- Turning housing that carries the shoulder motor and the whole arm of a desktop robot.
- Datum: yaw axis, z = 0 at the top face of the hub it stands over. Angles are from the shoulder's direction.
- Hub: Ø34.6 plug up to z = 8.8, four 1.7 mm countersunk radial screws at z = 6.4, ±60° and ±120°. The plug is only two walls, at ±90°, with 18.9 mm free between them for the servo and what holds it.
- A fixed ring, bore Ø40, surrounds the turret from z = -0.4 to 4.6.
- Shoulder servo, 23 x 12 x 24 mm: axis horizontal at z = 20.6, horn face 18 mm out. Case ends 6.5 and 16.5 mm from the axis; ear holes at 8.5 and 18.5 mm.
- A cap closes the top at z = 33.6 with a Ø34.6 plug and four like screws at z = 31. It also holds the servo's upper ear, whose screw comes from the rear.
- Ball bearing 15 x 21 x 4 mm between turret (outer ring) and arm (inner ring), aligned by the servo. The arm's face turns 23.8 mm out.
- Loads: 0.69 N m stall; 3.5 N sideways, 216 mm from the shoulder.
- 200 yearly.

The servo sets the shape. With its long end down, its lower ear just clears the hub and only 10.5 mm of it stands above the axis, so the turret stays low. The shell is a Ø39 tube with a 2 mm wall, printed upright in PETG with supports.

A Ø28.5 boss runs out to 23.4 mm, 0.4 mm short of the arm. It holds the bearing as close to the overhung load as possible. The seat is 21.4 mm wide, which leaves 0.2 mm a side for epoxy, so the bearing sets on the servo's axis rather than the printer's.

Ribs on both sides of the case, 12.4 mm apart, take the motor's reaction. A post stands in front of the lower ear.

The upper ear's screw is driven through a 4.2 mm hole in the rear wall, so it can be reached with the arm in place. The lower one is reached through a notch in the rear rim, before the turret goes on the base.

The model, in CadQuery:

```python
"""Turret. Here z = 0 is the underside of the robot's base, 32.4 mm below the hub's top face; the shoulder points to -y, and angles run from +x."""

import math
import cadquery as cq

SHOULDER_Z = 53  # shoulder axis above the underside of the base
SLIP = 0.2  # a side, where pieces push together
BOND = 0.2  # epoxy round and under an outer ring; it sets after the horn is screwed on, so the bearing lies on its servo's axis
LEAD = 0.4  # lead-in chamfers
WALL = 1.6
SMALL_SCREW_LENGTH, SMALL_SCREW_PILOT = 6, 1.4  # pan head, self-tapping
SHELL_SCREW_HEAD_D, SHELL_SCREW_HOLE = 3.4, 2  # countersunk, self-tapping
DRIVER_D = 4.2  # holes that pass a small screw and its driver
CASE_SHORT, CASE_LONG, CASE_W = 6.5, 16.5, 12
COLLAR_Z, CASE_TOP, EAR_TOP, EAR_Z, CASE_BOTTOM = -4, -9, -12, -14, -28
EAR_L = 4
EAR_HOLES = (CASE_SHORT + EAR_L / 2, -CASE_LONG - EAR_L / 2)
POCKET_W = CASE_W + 2 * SLIP
RIB = 1.8  # cheeks that hold a case by its sides
JOINT_BEARING_OUTER, JOINT_BEARING_D, JOINT_BEARING_WIDTH = 19, 21, 4  # 6702
DRUM_D = 56
TURRET_D, TURRET_BORE, TURRET_TOP = 39, 35, 66
TURRET_SCREW_ANGLES, TURRET_LOW_Z, TURRET_HIGH_Z = (-150, -30, 30, 150), 38.8, 63.4
BOSS_D, SHOULDER_BOSS = 28.5, 23.4
HUB_TOP = 32.4
SHOULDER_HORN = 18  # from the yaw axis
FRONT_CHEEK, REAR_CHEEK = 4, 3  # how far the ribs overlap a case
TUBE_D = 33  # ample length for the ribs and the post, which are then trimmed within the shell

SHOULDER_SERVO = cq.Plane(origin=(0, -SHOULDER_HORN, SHOULDER_Z), xDir=(0, 0, 1), normal=(0, -1, 0))


def rod(d, z0, z1):
    return cq.Workplane("XY", origin=(0, 0, z0)).circle(d / 2).extrude(z1 - z0)


def servo_plane(z):
    return cq.Workplane(SHOULDER_SERVO).workplane(offset=z)


def cheeks(x0, x1):
    """Four ribs that hold a servo's case by its sides, in the servo's frame."""
    places = [((x0 + x1) / 2, side * (POCKET_W + RIB) / 2) for side in (1, -1)]
    front = servo_plane(CASE_TOP - FRONT_CHEEK).pushPoints(places).rect(x1 - x0, RIB).extrude(TUBE_D)
    rear = servo_plane(CASE_BOTTOM + REAR_CHEEK).pushPoints(places).rect(x1 - x0, RIB).extrude(-TUBE_D)
    return front.union(rear)


boss = (
    cq.Workplane("XZ", origin=(0, 0, SHOULDER_Z))
    .circle(BOSS_D / 2)
    .extrude(SHOULDER_BOSS)
    .faces("<Y")
    .chamfer(LEAD)
)
turret = (
    rod(TURRET_D, HUB_TOP, TURRET_TOP)
    .union(boss)
    .intersect(rod(DRUM_D, HUB_TOP, TURRET_TOP))  # the boss is flat under the cap
    .cut(rod(TURRET_BORE, HUB_TOP, TURRET_TOP))
    .faces("<Z or >Z")
    .edges(cq.selectors.RadiusNthSelector(0))
    .chamfer(LEAD)
)

# post in front of the servo's lower ear
post_x0, post_x1 = HUB_TOP - SHOULDER_Z, -CASE_LONG - SLIP
post = (
    servo_plane(EAR_TOP)
    .center((post_x0 + post_x1) / 2, 0)
    .rect(post_x1 - post_x0, POCKET_W)
    .extrude(TUBE_D)
)
mount = cheeks(HUB_TOP - SHOULDER_Z, CASE_SHORT).union(post).intersect(rod(TURRET_D - WALL, 0, TURRET_TOP))
turret = turret.union(mount)

# Seat that a 6702 is bonded into, and the bore behind its shoulder
turret = (
    turret.faces("<Y")
    .workplane(origin=(0, 0, SHOULDER_Z))
    .cboreHole(
        JOINT_BEARING_OUTER,
        JOINT_BEARING_D + 2 * BOND,
        JOINT_BEARING_WIDTH + BOND,
        SHOULDER_BOSS - SHOULDER_HORN - COLLAR_Z,
    )
    .faces("<Y")
    .edges(cq.selectors.RadiusNthSelector(0))
    .chamfer(LEAD)
)

# driven through a notch in the rear rim, which the fixed ring hides
pilot_hole = (
    servo_plane(EAR_Z)
    .center(EAR_HOLES[1], 0)
    .circle(SMALL_SCREW_PILOT / 2)
    .extrude(SMALL_SCREW_LENGTH + 0.6)
)
notch = (
    servo_plane(EAR_Z)
    .center(EAR_HOLES[1] - DRIVER_D / 4, 0)
    .rect(1.5 * DRIVER_D, DRIVER_D)
    .extrude(-TURRET_D)
)
# the upper ear's screw is driven through the rear wall
driver_hole = servo_plane(EAR_Z).center(EAR_HOLES[0], 0).circle(DRIVER_D / 2).extrude(-TURRET_D)
turret = turret.cut(pilot_hole).cut(notch).cut(driver_hole)

# shell screws: countersunk on the -x side, plain holes on the +x side
mouth = TURRET_D / 2 + LEAD  # the tools start clear of the wall
through = (TURRET_D - TURRET_BORE) / 2 + 2 * LEAD
for angle in TURRET_SCREW_ANGLES:
    c, s = math.cos(math.radians(angle)), math.sin(math.radians(angle))
    seat = cq.Plane(origin=(mouth * c, mouth * s, 0), xDir=(0, 0, 1), normal=(c, s, 0))
    seats = turret.copyWorkplane(cq.Workplane(seat)).pushPoints([(TURRET_LOW_Z, 0), (TURRET_HIGH_Z, 0)])
    if c < 0:
        turret = seats.cskHole(SHELL_SCREW_HOLE, SHELL_SCREW_HEAD_D + SLIP + 2 * LEAD, 90, through)
    else:
        turret = seats.hole(SHELL_SCREW_HOLE, through)

result = turret
```
